Two of these upright cross-members hang under a quadcopter's hub and carry its batteries and sensors, so 120 a year. The rear one is the front one turned round. Datum: middle of the top edge, x across, z up, in mm; the hub's flat belly is z = 0.

Crossbars with M3 end threads meet it at (±32, -5). Right above it, 70 out on each side, a screw head 5.7 wide stands 1.7 down from the belly. Sensor rails pass at (±45, -40) in rubber rings made for a 12 mm hole in a 2 mm panel. On each side a battery tray lies on a straight slope from (±87, -20) down to (±128, -69), then turns up to (±141, -58). Rods with M3 end threads tie the pair together at (±89, -30), (±122.4, -70), (±129, -74.8) and (±140.5, -65.2). The rear one also holds an aerial socket (6.5 mm hole) at 70 from the middle, z = -27.

At 3 g each battery puts 12.5 N on this piece, centred 128 out, and each rail 7.5 N. In a landing with forward speed each battery also pushes it forward, square to its face, with 12.5 N.

Everything this piece touches lies in one plane, so it can be a flat plate: aluminium 7075, cut by laser and anodised. The rubber rings want a 2 mm panel, and that sets the thickness.

Strength allows it. The sloping arm under the tray is about 14 mm deep with a 5 mm slot in it. Near the slot's upper end the battery acts some 32 mm further out: 12.5 x 32 = 400 N mm, about 7 MPa.

The forward push on landing is the harder case, as it bends the plate the thin way. Even with no help from the rods, its lever to the crossbar is 128 - 32 = 96 mm: 12.5 x 96 = 1200 N mm. In the middle two strips carry this, each 7 mm deep and 2 mm thick: 14 x 2² / 6 = 9.3 mm³, so about 130 MPa. 7075-T6 yields near 500 MPa.

The outer edge follows the tray's slope and its turned-up toe, so the tray rests on the plate's edge along its length and the screws do not carry it alone. Below the slope the arm is just wide enough to take the rods' holes. Round each rail hole the lower edge drops to z = -50, which leaves 4 mm under the hole. Large openings between the load paths save mass.

Both ribs get the aerial's hole, on both sides, so one drawing serves front and rear and the aerial can go left or right.

CAD program (build123d, mm):

```python
"""Rib, drawn lying flat: y here is the brief's z, and the thickness runs along z. ARM_Z, RAIL_Z and the second figures of PACK_AT and ANTENNA_AT are heights above the ground."""

import math
from build123d import *

M3_CLEAR = 3.2
SHEET = 2
ARM_Z = 232.5
HUB_GAP = 25
FLOOR_Z = ARM_Z - HUB_GAP / 2
BELLY_Z = FLOOR_Z - SHEET
HANGER_X = 32
HANGER_H = 10
PACK_AT = (128, 188)
PACK_LEAN = 40
PACK_T = 44
PACK_W = 56
PAD_T = 1
SEAT, TOE = -PACK_T / 2 - PAD_T - SHEET, -PACK_W / 2 - SHEET  # the rib's edges that carry the battery tray
TOE_RODS, STRAP_RODS = [(-13, -35), (-28, -35)], [(-30, -27), (-30, 25)]  # across and along the pack's seat, from its centre
TIE_RODS = TOE_RODS + STRAP_RODS
RAIL_X = 45
RAIL_Z = 178
RAIL_D = 8
GROMMET_WALL = 2
ANTENNA_AT = (70, 191)
CUT = Mode.SUBTRACT
SIDES = (-1, 1)


def turned(x, y, angle):
    a = math.radians(angle)
    return x * math.cos(a) - y * math.sin(a), x * math.sin(a) + y * math.cos(a)


def both_sides(half):
    """A closed outline from its right half."""
    return [*half, *((-x, y) for x, y in reversed(half))]


def outline(points, radius=0):
    """A polygon, with all its corners rounded if a radius is given."""
    clockwise = sum(a[0] * b[1] - b[0] * a[1] for a, b in zip(points, [*points[1:], points[0]])) < 0
    with BuildSketch() as sketch:
        Polygon(*(points[::-1] if clockwise else points), align=None)
        if radius:
            fillet(sketch.vertices(), radius)
    return sketch.sketch


def bay(across, along):
    """A point of the rib, given from the centre of the leaning pack."""
    x, z = turned(across, along, PACK_LEAN)
    return PACK_AT[0] + x, PACK_AT[1] + z - BELLY_Z


ROD_HOLES = [(side * bay(*rod)[0], bay(*rod)[1]) for side in SIDES for rod in TIE_RODS]
RIB_HOLES = [(side * HANGER_X, -HANGER_H / 2) for side in SIDES] + ROD_HOLES

half = [(62, 0), bay(SEAT, 34), bay(SEAT, TOE), bay(-8, TOE), bay(-8, TOE - 10), bay(-30, TOE - 11), bay(-36, TOE - 4), bay(-39, 20), (66, -40), (56, -50), (34, -50), (24, -38)]
with BuildPart() as rib:
    with BuildSketch():
        add(outline(both_sides(half), 1.6))
        for side in SIDES:
            x, z = bay(SEAT - 6, -2)
            with Locations((side * x, z)):
                SlotOverall(30, 5, rotation=90 + side * PACK_LEAN, mode=CUT)
            with Locations((side * 49, -20)):
                SlotOverall(34, 15, mode=CUT)
        with Locations((0, -19)):
            RectangleRounded(50, 24, 8, mode=CUT)
    extrude(amount=SHEET)
    with Locations(*RIB_HOLES):
        Hole(M3_CLEAR / 2)
    for x, z, d in ((RAIL_X, RAIL_Z, RAIL_D + 2 * GROMMET_WALL), (*ANTENNA_AT, 6.5)):  # 6.5: SMA bulkhead
        with Locations(*((side * x, z - BELLY_Z) for side in SIDES)):
            Hole(d / 2)

result = rib.part
```
